Two spray arms swing on upright shafts held between two plates. This is the upper plate, from which the whole head hangs; five a year.

Datum: midway between the shafts, x to the right, y fore and aft.
- Shafts at x = ±69.75, each in a sealed 6900 bearing (22 mm outside, 6 mm wide). The bearing's outer ring stands still and must end within 0.3 mm of the underside. The shaft reaches 5.7 mm above that face.
- Five 8 mm posts below, tapped M4, at (±46.5, ±19) and (23.25, 0). The last is the axle of the idler, one of the gears between the plates that make the arms swing together.
- Above, a saddle with 6 mm feet and 4.5 mm holes at (±18, ±15).
- An angle sensor reads a magnet in the right shaft's end from above. Its 3.4 mm holes are at (69.75, ±18).

A branch stub can load one arm with 16 N m, which puts about 300 N sideways on a bearing. Lime spray all round.

Gear mesh and arm motion both depend on where the two bearings sit, so I mill both seats and every hole in one set-up. The blank is laser-cut from 8 mm 6061-T6: 190 x 50 mm with 12 mm corners.

Each seat is 22.02 mm across and 6 mm deep, a sliding fit for a ring that stands still. That leaves a 2 mm floor, relieved to 18 mm across so that it touches only the outer ring. On the right the relief goes through the plate, and lets the sensor see the magnet. At 300 N the seat pressure is 300 / (22 x 6) = 2.3 MPa.

The posts get 4.5 mm clearance holes, with screws from above. The saddle's four M4 holes are tapped through. Its screws carry the stub's load over 30 mm, a few hundred newtons each, on 6 mm of thread. The sensor has two M3 threads. Both sets are tapped in the plate because nuts between the plates would be hard to reach.

Lime wash is about pH 12.4, and aluminium's oxide film holds only up to about 8.5. The wash would eat into a bare plate, so after milling it gets a primer and two coats of epoxy paint, with the seats, the threads and the posts' contact faces masked. At assembly the bare seats are greased, and the screws in the plate's threads go in with threadlocker, to keep the wash out.

The left seat has no sensor over it, so through an open floor wash would pool on that bearing's seal. There the relief is only 1 mm deep, and the 1 mm of plate left above it covers the bearing. The shaft's end stays 1.3 mm below that cover.

The model, in CadQuery:

```python
"""Head top plate. Drawn turned over about x: z = 0 is its top face, and +z points down."""

import cadquery as cq

B6900 = (10, 13.8, 22, 6)
SLIDE = 0.02
PLATE_T = 8
HEAD_W = 190
HEAD_D = 50
SADDLE_FEET = (36, 30)
MODULE = 1.5
GEAR_TEETH = 31
GEAR_PITCH = MODULE * GEAR_TEETH
PINION_X = GEAR_PITCH / 2
PIVOT_X = 1.5 * GEAR_PITCH
POST_Y = 19
ANGLE_HOLES = 36
CLEAR = {3: 3.4, 4: 4.5, 5: 5.5, 6: 6.6, 8: 9}


def grid(w, h, cx=0, cy=0):
    return [(cx + i * w / 2, cy + j * h / 2) for i in (-1, 1) for j in (-1, 1)]


PIVOTS = [(s * PIVOT_X, 0) for s in (-1, 1)]
HEAD_POSTS = [*grid(2 * GEAR_PITCH, 2 * POST_Y), (PINION_X, 0)]  # the last one is the idler's axle
BEARING_RELIEF = 18
LEFT_COVER_T = 1  # left over the left bearing, to keep lime wash off its seal
ANGLE_SCREWS = [(PIVOT_X, s * ANGLE_HOLES / 2) for s in (-1, 1)]


def head_plate():
    """The bearing seats open toward +z."""
    left, right = PIVOTS
    return (
        cq.Workplane("XY")
        .box(HEAD_W, HEAD_D, PLATE_T, centered=(True, True, False))
        .edges("|Z")
        .fillet(12)
        # Bearing seats, with a lead-in chamfer
        .faces(">Z")
        .workplane(origin=(0, 0, 0))
        .pushPoints(PIVOTS)
        .circle((B6900[2] + SLIDE) / 2)
        .cutBlind(-B6900[3])
        .faces(">Z")
        .edges(cq.selectors.RadiusNthSelector(0))
        .chamfer(0.4)
        # Bearing reliefs
        .faces(">Z")
        .workplane(origin=(0, 0, 0))
        .pushPoints([left])
        .circle(BEARING_RELIEF / 2)
        .cutBlind(LEFT_COVER_T - PLATE_T)
        .pushPoints([right])
        .hole(BEARING_RELIEF)  # the sensor looks through the right relief
        .pushPoints(HEAD_POSTS)
        .hole(CLEAR[4])
    )


# Epoxy painted after milling; seats, threads and the posts' contact faces are masked
plate = (
    head_plate()
    .faces(">Z")
    .workplane(origin=(0, 0, 0))
    .pushPoints(grid(*SADDLE_FEET))
    .hole(4)
    .pushPoints(ANGLE_SCREWS)
    .hole(3)
)

result = plate
```
